Needed: 200,000 a year of the middle gear in a toy's closed reduction gearbox, turning at about 1,000 rpm. It runs on a fixed 2 mm steel shaft between two walls 10.7 mm apart. Measured from the rear wall, a nylon 10-tooth pinion drives it from an axis 10 mm above, between 2.3 and 4.7 mm; it drives a 30-tooth nylon wheel 10 mm below, between 4.9 and 6.9 mm. Both are module 0.5 with a 20° pressure angle; the pinion is shifted +0.3 and the wheel -0.3. Each stage must reduce 3:1. The upper gear's own wheel, 7.85 mm in tip radius, turns between 0.3 and 2.3 mm and floats 0.15 mm each way. When the overload clutch slips, this gear carries 7.2 mN·m.

Two 3:1 steps on one axis call for a 30-tooth wheel and a 10-tooth pinion in one piece. Both mates are nylon, so this gear is acetal, and unlike plastics run together.

The pinion is shifted +0.3, which thickens the feet of its ten teeth, and the wheel -0.3, so the 10 mm centres hold. At 7.2 mN·m the pinion's tooth takes 7.2 / 2.5 = 2.9 N. Over a 2 mm face, with a form factor of 0.3, that is about 10 MPa.

The sleeve spans the case with 0.15 mm of play at each end, so no washers are needed. It is 3.75 mm across at its ends because the upper wheel's tips pass 2.15 mm from this axis; about 0.25 mm stays free. The bore is 2.15 mm.

The wheel is 2 mm wide and starts 0.3 mm ahead of the upper wheel, which covers the float of both. The pin gate lies in a pocket 0.5 mm deep in the sleeve's end, so its stub cannot rub on the wall.

The part in CadQuery (millimetres):

```python
"""Second gear, about its shaft's axis: z points forward, and the rear wall's inner face is at z = -9.4."""

import math
import cadquery as cq

FINE_DRAFT = 0.6
MODULE, BACKLASH, PINION_SHIFT = 0.5, 0.1, 0.3
PINION_TEETH = 10
WHEEL_TEETH = 30
LEVELS = [(-9.1, -7.1), (-6.8, -4.8), (-4.5, -2.5), (-1.6, 0.9)]  # faces of the four wheels
CASE_BACK = -10.6
CASE_WALL = 1.2
COVER_BACK = 1.3
END_PLAY = 0.15
GATE_SINK = 0.5  # a pin gate in a face that runs lies in a pocket, so that its stub leaves the end play free
SLEEVE_GATE = (0, 1.48)
GEAR_SHAFT_D = 2


def sin(degrees):
    return math.sin(math.radians(degrees))


def cos(degrees):
    return math.cos(math.radians(degrees))


def post(x, y, d, tip, root, draft=FINE_DRAFT):
    """A boss or hole along z: d across at its tip, growing by the draft toward its root."""
    length = abs(root - tip)
    cone = cq.Solid.makeCone(
        d / 2, d / 2 + length * sin(draft) / cos(draft), length, cq.Vector(x, y, tip), cq.Vector(0, 0, root - tip)
    )
    return cq.Workplane(obj=cone)


CASE_FLOOR = CASE_BACK + CASE_WALL
HUB_BACK, HUB_FRONT = CASE_FLOOR + END_PLAY, COVER_BACK - END_PLAY


def wheel(count, shift, back, front, first=-90):
    """An involute spur gear at 20 degrees, with a tooth at the angle `first`."""
    pitch_r = MODULE * count / 2
    base, root, tip = pitch_r * cos(20), pitch_r - MODULE * (1.25 - shift), pitch_r + MODULE * (1 + shift - 0.12 * (shift > 0))
    foot = max(base, root)

    def involute(r):
        return math.degrees(math.sqrt((r / base) ** 2 - 1) - math.acos(base / r))

    def half(r):
        thickness = MODULE * (math.pi / 2 + 2 * shift * sin(20) / cos(20)) - BACKLASH / 2
        return math.degrees(thickness / (2 * pitch_r)) + involute(pitch_r) - involute(max(r, base))

    def at(r, side, k):
        angle = first + k * 360 / count + side * half(r)
        return r * cos(angle), r * sin(angle)

    profile = cq.Workplane("XY", origin=(0, 0, back)).moveTo(*at(root, -1, 0))
    for k in range(count):
        if k > 0:
            profile = profile.lineTo(*at(root, -1, k))
        if foot > root:
            profile = profile.lineTo(*at(foot, -1, k))
        profile = (
            profile.threePointArc(at((foot + tip) / 2, -1, k), at(tip, -1, k))
            .lineTo(*at(tip, 1, k))
            .threePointArc(at((foot + tip) / 2, 1, k), at(foot, 1, k))
        )
        if foot > root:
            profile = profile.lineTo(*at(root, 1, k))
    return profile.close().extrude(front - back)


def gate_pocket(at, face, d=1.4):
    return post(*at, d, face - GATE_SINK, face + 1, 5)


stage = 1

(back, front), pinion_end = LEVELS[stage], LEVELS[stage + 1][1] + 0.1
bore = (
    cq.Workplane("XY", origin=(0, 0, HUB_BACK - 1))
    .circle((GEAR_SHAFT_D + 0.15) / 2)
    .extrude(HUB_FRONT - HUB_BACK + 2)
)
gear = (
    wheel(WHEEL_TEETH, -PINION_SHIFT, back, front, 90 + 180 / WHEEL_TEETH)
    .union(wheel(PINION_TEETH, PINION_SHIFT, front, pinion_end))
    .union(post(0, 0, 3.75, HUB_BACK, back + 0.5))
    .union(post(0, 0, 3.75, HUB_FRONT, pinion_end - 0.5))
    .cut(bore)
    .cut(gate_pocket(SLEEVE_GATE, HUB_FRONT))
)

result = gear
```
